- Presses two small solenoid valves, side by side, onto the block that feeds them, so that one valve can be changed without breaking a bond.
- Datum: midway between the valves, on their outer ends. Their axes are 5.2 mm to either side.
- Each end is a square cap of 8 × 8 mm. A plug stands in its middle, 4.5 mm wide along the row and 3.4 mm high, and must come out with the part in place.
- One 2.2 mm screw passes between the valves, with a head of 4.2 mm.
- The valves stand directly on a circuit board, which the part must not touch.
- Load: enough to squeeze each valve's face seal from 0.5 to 0.4 mm. Allow 10 N a valve.
- Indoors, next to wires. 40 a year.

A flat plate with one screw is enough, since both valves sit at equal distance from it. It is cut by laser from 1.21 mm stainless sheet and tumbled, so that no sharp edge meets the wires.

The plate is 18.4 mm long, exactly over both caps, and 7.4 mm wide. That is 0.3 mm less than the caps on each side, which keeps it off the board.

Each window is 4.9 × 3.8 mm and leaves the plug 0.2 mm all round. Between window and screw hole 1.55 mm of steel remains, and the screw's head stays 0.65 mm short of the window.

The plate bends most at the 2.4 mm hole, where 5 mm of width is left. With 10 N at a lever of 5.2 mm the stress is 52 / (5 × 1.21² / 6) = 43 N/mm², far below what this steel bears.

CAD program (CadQuery, mm):

```python
"""Keeper. Bears on both valves' caps, with a window for each plug."""

import cadquery as cq

BOARD_HOLE = 2.4
VALVE_Y = {"fill": -5.2, "vent": 5.2}
VALVE_W = 8
KEEPER_T = 1.21
KEEPER_PLAY = 0.2
VALVE_PLUG = (5, 4.5, 3.4)
KEEPER, KEEPER_WINDOW = (2 * VALVE_Y["vent"] + VALVE_W, VALVE_W - 0.6, 1), (VALVE_PLUG[1] + 2 * KEEPER_PLAY, VALVE_PLUG[2] + 2 * KEEPER_PLAY, 0.3)

plate = (
    cq.Workplane("XY")
    .box(KEEPER[0], KEEPER[1], KEEPER_T, centered=(True, True, False))
    .edges("|Z")
    .fillet(KEEPER[2])
)
hole = cq.Workplane("XY").circle(BOARD_HOLE / 2).extrude(KEEPER_T)
window = (
    cq.Workplane("XY")
    .box(KEEPER_WINDOW[0], KEEPER_WINDOW[1], KEEPER_T, centered=(True, True, False))
    .edges("|Z")
    .fillet(KEEPER_WINDOW[2])
)

result = plate.cut(hole)
for y in VALVE_Y.values():
    result = result.cut(window.translate((y, 0, 0)))
```
